A moulded acetal tool grip is screwed to an aluminium disc. Plastic would creep under the screw, so the clamping force needs a metal path, and the same piece should locate the grip.

Datum: the disc's top face on the screw's axis. The disc has a socket there, 8 mm diameter and 3 deep; the grip's second fixing point has a slot 8.04 wide, equally deep. An M6 screw comes up from below, ends 10 mm above the face and is tightened to 4 N m. The grip's body is 15 mm high, and there is room for 15 mm diameter round the axis.

The plastic is moulded round the piece, which must neither turn nor pull out. In use the grip is pushed sideways with up to 150 N, shared by two of these. 7,200 a year.

Brass C360 suits 7,200 small threaded pieces: it turns and taps quickly from bar and does not rust.

The body is 10 mm in diameter and 14 long. Its lower end is a shoulder that the screw pulls against the disc, so the plastic is not in the clamping path. Below it a spigot of 7.98 x 2.5 enters the socket with 0.02 mm of play and stops short of the bottom, so the shoulder always seats. A 0.3 mm chamfer leads it in.

Two grooves, 2.5 wide and 8 in diameter, fill with plastic and stop it pulling out. The collar between them is knurled against turning. The M6 thread runs right through, and 12.5 mm of it engages.

At 4 N m the screw pulls with about 3.3 kN. Over the 22 mm² left at a groove that is about 150 MPa at most.

CAD program (CadQuery, mm):

```python
"""Fork bush."""

import cadquery as cq

M6 = 6
SOCKET_D = 8
BUSH_D, BUSH_L = 10, 14
BUSH_WAIST, BUSH_GROOVE_W, BUSH_GROOVES = 8, 2.5, (2, 7)  # moulded in: the fork fills both grooves
BUSH_SPIGOT, BUSH_SPIGOT_H, BUSH_LEAD = SOCKET_D - 0.02, 2.5, 0.3


def bush_blank():
    """The screw clamps its shoulder, z = 0, to the disc; the collar between the grooves is knurled."""
    blank = (
        cq.Workplane("XY")
        .circle(BUSH_D / 2)
        .extrude(BUSH_L)
        .faces("<Z")
        .workplane()
        .circle(BUSH_SPIGOT / 2)
        .extrude(BUSH_SPIGOT_H)
        .faces("<Z")
        .edges()
        .chamfer(BUSH_LEAD)
    )
    for z in BUSH_GROOVES:
        groove = (
            cq.Workplane("XY")
            .workplane(offset=z)
            .circle(BUSH_D)
            .circle(BUSH_WAIST / 2)
            .extrude(BUSH_GROOVE_W)
        )
        blank = blank.cut(groove)
    return blank


bush = bush_blank().faces(">Z").workplane(origin=(0, 0, BUSH_L)).hole(M6)

result = bush
```
